Design the cap that closes the front of an electric actuator's square tube, where a 28 mm rod slides out.

- Datum: the cap's face towards the tube, on the rod's axis. A 0.45 mm gasket lies between them.
- Tube: 48 ± 0.3 mm square inside, 54 x 70 mm outside, with M5 threads at (±22, ±30). Channels in both 54 mm wide ends have their floors 27 mm from the axis. A sensor slot on +x has its floor at 27 mm and lips out to 32 mm.
- The cap carries a plastic rod guide, 33 mm outside and 9 mm long, and in front of it a 28 x 47 x 7 lip seal.
- End stop: at full stroke a 40 mm buffer ring on the nut must land 6.5 mm inside the datum. Jammed there, it presses with up to 3,000 N.
- Retracted, the customer's fork comes to 23.9 mm in front of the datum.
- Outdoors, IP65, -20 to 60 °C.
- Quantity: 6,000 a year.

Seal, guide and end stop all sit on one axis, so I machine the cap from 6061-T6, with the bores stepped down from the front.

- **Plate:** 12 mm thick. The seal takes the front 7 mm, in a 47 mm bore with at least 3.5 mm of wall round it.
- **Guide bore:** 33 mm, 9 mm long, ending on a 2.5 mm ledge. The ledge's 29 mm hole clears the rod by 0.5 mm all round, so the rod doesn't rub on metal.
- **Spigot:** 47.6 mm across, so it still enters a tube extruded at 47.7 mm. It is 6.5 mm long because its end face is the stop.
- **Jam:** if all 3,000 N fell on the ledge, it would shear at 3,000 / (π x 33 x 2.5) = 12 MPa. Each screw takes 750 N, or 750 / 14.2 mm² = 53 MPa.
- **Outline:** it follows the tube and is cut back over the channels and sensor slot. The 2.2 mm inside corners suit a 4 mm cutter.

CAD program (OpenSCAD, mm):

```openscad
// Front cap.

$fn = 96;

STROKE = 200;
BOLTS = [for (x = [-22, 22], y = [-30, 30]) [x, y]];
CLEAR = 5.5;  // ISO 273 hole for M5
GASKET_GAP = 0.45;
CUSHION_GAP = 2.5;
CASE_H = 41 - GASKET_GAP;
CASE_BOSS = 4;
TUBE_PAD = 17;
EYE_L = 28.5;
EYE_NUT_H = 5.5;
CASE_Z = EYE_L + EYE_NUT_H + CASE_BOSS;
TUBE_L = STROKE + 47 - GASKET_GAP;
TUBE_ROOM = 48;  // square: it guides the nut and keeps it from turning
PILOT_D = TUBE_ROOM - 0.4;
// half outline: x, y, corner radius
CAP = [[-27, 35.3, 5], [-17.5, 35.3, 0], [-11.7, 32, 0], [-13.5, 27.3, 2.2], [13.5, 27.3, 2.2], [11.7, 32, 0],
       [17.5, 35.3, 0], [25.5, 35.3, 5], [32, 20.5, 0], [32, 11.5, 0], [27, 13.5, 2.2]];
CAP_H = 12;
SEAL_D = 47;  // DIN 3760 28 x 47 x 7
SEAL_H = 7;
GUIDE_D = 33;
GUIDE_L = 9;
CAP_BORE = 29;
NUT_L = 37;
BUFFER_T = 3;
COVER_Z = CASE_Z + CASE_H + GASKET_GAP;
NUT_Z = COVER_Z + TUBE_PAD + BUFFER_T;
TUBE_Z = COVER_Z + TUBE_PAD + CUSHION_GAP;
CAP_Z = TUBE_Z + TUBE_L + GASKET_GAP;
CAP_PILOT = CAP_Z - (NUT_Z + NUT_L + BUFFER_T + STROKE);
eps = 0.01;

function both_sides(half) = concat(
    [for (c = half) [c[0], -c[1], c[2]]],
    [for (i = [len(half) - 1 : -1 : 0]) half[i]]
);

function unit(v) = v / norm(v);

// Points of the arc that rounds corner p, between its neighbours a and b
function fillet(a, p, b, r) =
    let (
        u = unit(a - p),
        v = unit(b - p),
        half_angle = acos(u * v) / 2,
        centre = p + unit(u + v) * r / sin(half_angle),
        start = p + u * r / tan(half_angle) - centre,
        from = atan2(start[1], start[0]),
        sweep = sign(cross(v, u)) * (180 - 2 * half_angle),
        steps = ceil($fn * abs(sweep) / 360)
    )
    [for (i = [0 : steps]) centre + r * [cos(from + sweep * i / steps), sin(from + sweep * i / steps)]];

module profile(half) {
    corners = both_sides(half);
    n = len(corners);
    xy = [for (c = corners) [c[0], c[1]]];
    polygon([
        for (i = [0 : n - 1])
            each corners[i][2] > 0
                ? fillet(xy[(i + n - 1) % n], xy[i], xy[(i + 1) % n], corners[i][2])
                : [xy[i]]
    ]);
}

module bolted_plate(thickness, bolt_hole = CLEAR) {
    linear_extrude(thickness)
        difference() {
            children();
            for (p = BOLTS)
                translate(p) circle(d = bolt_hole);
        }
}

difference() {
    union() {
        bolted_plate(CAP_H) profile(CAP);
        translate([0, 0, -CAP_PILOT])
            cylinder(d = PILOT_D, h = CAP_PILOT + 1);
    }
    translate([0, 0, -CAP_PILOT - eps])
        cylinder(d = CAP_BORE, h = CAP_PILOT + CAP_H + 2 * eps);
    translate([0, 0, CAP_H - SEAL_H])
        cylinder(d = SEAL_D, h = SEAL_H + eps);
    translate([0, 0, CAP_H - SEAL_H - GUIDE_L])
        cylinder(d = GUIDE_D, h = SEAL_H + GUIDE_L + eps);
}
```
